- Window in the fixed guard behind a machine. Operators watch the sheets through it and sometimes lean on it.
- Three sit side by side, 1,190 mm from middle to middle, on a steel frame.
- Datum: the pane's middle line and the floor. The frame has M5 threads 577 mm to each side of that line, at heights of 260, 755, 1,250 and 1,745 mm. Two more lie on the line, at 170 and 1,835 mm.
- The frame reaches from 150 to 1,855 mm above the floor.
- Washers are 15 mm across.
- Hall temperature: 5 to 35 °C, fitted at about 20 °C.
- Yearly need: 18.

A guard that people lean on must not shatter, which rules out glass and acrylic. Polycarbonate 5 mm thick is tough and clear. The pane is cut on a router from flat sheet, with its ten holes in the same set-up.

It is 1,180 mm wide, so neighbours stay 10 mm apart, and runs from 150 to 1,870 mm above the floor. The side holes are 13 mm from the edge.

Heat sets the hole size. Polycarbonate grows about 0.053 mm per metre and degree more than steel. The farthest holes, the lowest at the sides, are 946 mm from the middle, so 15 degrees move them by 0.75 mm. Holes of 7 mm round M5 screws allow 1 mm each way, and the 15 mm washers still cover them. Corners have a 5 mm radius, which is kinder to hands and starts no cracks.

The part in CadQuery (millimetres):

```python
"""Fence pane, drawn lying flat: y points up the pane, and y = 0 is its middle, 1,010 mm above the floor."""

import cadquery as cq

SIDES = (-1, 1)
PANE_T = 5
PANE_EDGE = 13
PANE_HOLE = 7
FENCE_Z = (170, 1835)
FENCE_PANE_W = 1180
FENCE_PANE_Z = (150, 1870)
FENCE_ROWS = (260, 755, 1250, 1745)


def flat(length, width, thickness, corner, *patterns):
    """A rectangular plate on z = 0 with patterns of holes: (diameter, points)."""
    plate = (
        cq.Workplane("XY")
        .box(length, width, thickness, centered=(True, True, False))
        .edges("|Z")
        .fillet(corner)
    )
    for d, points in patterns:
        plate = plate.cut(cq.Workplane("XY").pushPoints(points).circle(d / 2).extrude(thickness))
    return plate


FENCE_SCREW_X = FENCE_PANE_W / 2 - PANE_EDGE
FENCE_PANE_SCREWS = [(s * FENCE_SCREW_X, z) for s in SIDES for z in FENCE_ROWS] + [(0, z) for z in FENCE_Z]

result = flat(
    FENCE_PANE_W,
    FENCE_PANE_Z[1] - FENCE_PANE_Z[0],
    PANE_T,
    5,
    (PANE_HOLE, [(x, z - sum(FENCE_PANE_Z) / 2) for x, z in FENCE_PANE_SCREWS]),
)
```
